Under a quadcopter's nose is a recess from which the camera's yoke hangs. We need the plate that lines the recess and lies between ceiling and yoke. Datum: the ceiling is z 0, y 0 lies over the camera's tilt axis, y runs to the tail, x 0 is the midplane; mm.

The ceiling is 33 wide, runs from y −14.5 to 20.4 and is 1.3 thick. Screws of 1.4 mm come down through it: two at (±4, 14.7) go on into the yoke and clamp the plate, and two at (±11, −8.5), 5 long, are for the plate alone. The camera's ribbon, 9 wide, rises through a 12 x 2 slot at (−4, 8.3).

The yoke's back ends at y 18.8. Behind it, line the recess's rear wall for at least the upper 10. The camera swings within 12.5 of its axis, which lies at z −18.3. The camera with its yoke weighs about 10 g. Yearly: 100,000.

The camera's 10 g hangs from the ceiling by the yoke's screws, which only squeeze the plate flat, so the plate can be thin: 1.2 mm of ABS, injection moulded. It measures 32.6 x 34.5 mm and leaves just under 0.2 mm to the recess all round.

The two rear holes are 1.6 mm, so the yoke's screws pass freely and pull the yoke, plate and ceiling together. The front pair needs thread in the plate itself. There, two studs reach down to z −5.3, with holes 4.3 mm deep; a 5 mm screw bites 3.7 mm after passing the ceiling. The studs stay 2 mm clear of the swinging camera.

A skirt, 1.1 mm thick, hangs down to z −11 along the rear wall, 0.2 mm behind the yoke. The ribbon's slot repeats the one in the ceiling. All holes and ribs run along z, so the tool opens in one straight pull.

The part in build123d (millimetres):

```python
"""Camera mount. Its top lies on z = 0, under the recess's ceiling."""

import math
from build123d import *

def both(x, y):
    """A place on the left and its twin on the right."""
    return [(x, y), (-x, y)]


DRAFT = 1
RIB_DRAFT = 0.6
SMALL_PILOT = 1.1
SMALL_CLEAR = 1.6
SMALL_BOSS = 3.3
RECESS_HALF = 16.5
RECESS_Y = (-68.5, -33.6)
CAMERA = (0, -54, 30.4)
ROLL_END = 18.8
NECK_SCREWS = both(4, 14.7)
MOUNT_T, MOUNT_SKIRT, MOUNT_STUDS, RIBBON_SLOT = 1.2, 11, both(11, -8.5), (-4, 8.3, 12, 2)


def tan(degrees):
    return math.tan(math.radians(degrees))


def peg(at, root, tip, d, draft=RIB_DRAFT):
    """A drafted boss or cored hole along z, d across at its tip."""
    base = Plane((*at, root), z_dir=(0, 0, math.copysign(1, tip - root)))
    if not draft:
        return Solid.make_cylinder(d / 2, abs(tip - root), base)
    return Solid.make_cone(d / 2 + abs(tip - root) * tan(draft), d / 2, abs(tip - root), base)


def lead_in(at, mouth, floor, d):
    way = math.copysign(1, floor - mouth)
    return Solid.make_cone(d / 2 + 0.3, d / 2 - 0.1, 0.4, Plane((*at, mouth - way * 0.1), z_dir=(0, 0, way)))


def pilot(at, mouth, floor, d):
    """The cored hole for a thread-forming screw, d across at half its depth, with its lead-in."""
    return peg(at, mouth, floor, d - abs(floor - mouth) * tan(RIB_DRAFT)).fuse(lead_in(at, mouth, floor, d))


def inward(points, by):
    """An anticlockwise outline with every side moved inward."""
    out = []
    for a, b, c in zip(points[-1:] + points[:-1], points, points[1:] + points[:1]):
        m, n = (Vector(p[1] - q[1], q[0] - p[0]).normalized() for p, q in ((a, b), (b, c)))
        out.append(tuple(Vector(b) + (m + n) * (by / (1 + m.dot(n))))[:2])
    return out


def flat(points, z, radius=0):
    face = Face(Wire.make_polygon([(x, y, z) for x, y in points]))
    return face.fillet_2d(radius, face.vertices()) if radius else face


def slab(points, root, tip, draft=DRAFT, radius=0):
    """A prism along z on an anticlockwise outline at its root, narrowing toward its tip."""
    if not draft:
        return Solid.extrude(flat(points, root, radius), (0, 0, tip - root))
    if radius:
        lean = abs(tip - root) * tan(draft)
        return Solid.make_loft([flat(points, root, radius).outer_wire(), flat(inward(points, lean), tip, max(radius - lean, 0.3)).outer_wire()], ruled=True)
    return Solid.extrude_taper(flat(points if tip > root else points[::-1], root), (0, 0, tip - root), draft)


def oblong(x0, x1, y0, y1):
    (x0, x1), (y0, y1) = sorted((x0, x1)), sorted((y0, y1))
    return [(x0, y0), (x1, y0), (x1, y1), (x0, y1)]


def rib(x0, x1, y0, y1, root, tip, draft=RIB_DRAFT, radius=0):
    """A drafted rib, pad or notch along z, with these sizes at its tip."""
    return slab(inward(oblong(x0, x1, y0, y1), -abs(tip - root) * tan(draft)), root, tip, draft, radius)


def brick(x0, x1, y0, y1, z0, z1, radius=0):
    return slab(oblong(x0, x1, y0, y1), z0, z1, 0, radius)


def ribbon_slot(z0, z1):
    x, y, width, depth = RIBBON_SLOT
    return brick(x - width / 2, x + width / 2, y - depth / 2, y + depth / 2, z0, z1, 0.5)


y0, y1 = (y - CAMERA[1] for y in RECESS_Y)
with BuildPart() as mount:
    with BuildSketch():
        with Locations((0, (y0 + y1) / 2)):
            RectangleRounded(2 * RECESS_HALF - 0.4, y1 - y0 - 0.4, 2.2)
        with Locations(*NECK_SCREWS):
            Circle(SMALL_CLEAR / 2, mode=Mode.SUBTRACT)
    extrude(amount=-MOUNT_T)
    add([peg(at, -MOUNT_T, -5.3, SMALL_BOSS, 5) for at in MOUNT_STUDS])
    add(rib(-RECESS_HALF + 1.9, RECESS_HALF - 1.9, ROLL_END + 0.2, y1 - 0.3, -MOUNT_T, -MOUNT_SKIRT, 0.5))  # lines the back of the recess
    add([ribbon_slot(-MOUNT_T, 0), *(pilot(at, 0, -4.3, SMALL_PILOT) for at in MOUNT_STUDS)], mode=Mode.SUBTRACT)

result = mount.part
```
